In a small flying robot, a battery cell slides in from the tail over the processor's metal shield, and something must stop it rattling. That is this part.

The shield's flat top is 15.8 mm wide and 17.6 long. The cell, 16 × 17 × 3.2 mm, sits 0.7 mm above it. Two lips hold the cell's side edges down, from the shield's front edge to 10 mm behind it. The shield has a vent hole 15.7 mm behind its front edge, 6 mm off the centre line, which must stay open.

The board under the shield has 0.2 mm of vertical play in its grooves, and should be pressed down against their lower lips. The cell is changed by hand after every flight, so the part must stay behind when the cell leaves. Indoor use, 20 a year.

A gap of 0.7 mm that has to stay under light pressure calls for something soft: foam tape 1 mm thick, squeezed by 0.3 mm. The same squeeze pushes the cell up against its lips and the board down in its grooves, so one pad takes up both plays.

Only the underside is sticky, and it bonds to the shield. The upper side has a film face, because bare foam would drag on the cell and roll up as it slides in.

The pad is 12 mm wide and 8 long. That fits within the 10 mm that the lips cover, so the cell is pressed where it is held and doesn't tip, and it ends well ahead of the vent. It is laser-cut with its liner on, and its corners are rounded to 0.5 mm so that they are less likely to peel.

The part in CadQuery (millimetres):

```python
"""Cell pad."""

import cadquery as cq

CELL_PAD = (12, 8, 1)


def tape_pad(width, length, thickness):
    return (
        cq.Workplane("XY")
        .rect(width, length)
        .extrude(thickness)
        .edges("|Z")
        .fillet(0.5)
    )


result = tape_pad(*CELL_PAD)
```
